A vertical post, 30 mm in outside diameter, ties the load point of a cargo drone to the underside of its battery floor, and this fitting joins the two. The floor is 4 mm thick, with four holes for M5 screws from above, 38 mm from the post's axis, two on the aircraft's long axis and two across it; ventilation windows start 59 mm from the axis and must stay open, and the post's end lies 6 mm below the floor. If the rest of the frame gave way a little, the post could pull with the whole slung load of 981 N; 100 fittings are required a year.

The floor is thin, so the pull should reach it at four spread points and not at the post. A 12 mm plate does that, with M5 threads right through it. Each screw takes 245 N.

The plate is a 72 mm square turned by 45 degrees, which puts its corners where the screws are. With corners rounded to 9 mm it reaches about 47 mm from the axis, well short of the windows, and carries no metal between the screws that it doesn't need.

The post is glued in a socket of 30.2 mm, 18 mm deep, that runs up into the plate and leaves 6 mm over the post's end. The bond covers 1,700 mm², so 981 N makes about 0.6 MPa. A boss of 36 mm carries the socket 12 mm below the plate. At 100 a year I mill it in one piece from 6061; a chamfer at the mouth guides the post in.

The model, in FreeCAD:

```python
"""Cargo plate."""

from math import cos, radians, sin

import FreeCAD as App
import Part
from FreeCAD import Vector

FRAME_D = 30
TUBE_GAP = 0.2
LEAD_IN = 0.5
TEE_BOSS_R = 18
CARGO_W, CARGO_T, CARGO_SOCKET, CARGO_SCREW_R = 72, 12, 24, 38  # joins the post to the cage's floor
Z = Vector(0, 0, 1)


def polar(r, angle):
    return Vector(r * cos(radians(angle)), r * sin(radians(angle)), 0)


CARGO_SCREWS = [polar(CARGO_SCREW_R, 90 * k) for k in range(4)]


def holes(points, way, d, depth):
    """Holes that open toward way."""
    return [Part.makeCylinder(d / 2, depth, p, -way) for p in points]


def lead_in(at, way, d):
    return Part.makeCone(d / 2 + LEAD_IN, d / 2 - LEAD_IN, 2 * LEAD_IN, at, -way)


plate = Part.makeBox(CARGO_W, CARGO_W, CARGO_T, Vector(-CARGO_W / 2, -CARGO_W / 2, -CARGO_T))
corners = [e for e in plate.Edges if e.BoundBox.ZLength > CARGO_T / 2]
plate = plate.makeFillet(9, corners)
plate.rotate(Vector(0, 0, 0), Z, 45)

boss = Part.makeCylinder(TEE_BOSS_R, CARGO_SOCKET, Vector(0, 0, -CARGO_SOCKET))
plate = plate.fuse(boss).removeSplitter()

socket = Vector(0, 0, -CARGO_SOCKET)
cuts = holes(CARGO_SCREWS, Z, 5, CARGO_T)
cuts += holes([socket], -Z, FRAME_D + TUBE_GAP, CARGO_SOCKET - CARGO_T / 2)
cuts.append(lead_in(socket, -Z, FRAME_D + TUBE_GAP))
for tool in cuts:
    plate = plate.cut(tool)

result = plate.removeSplitter()
Part.show(result)
```
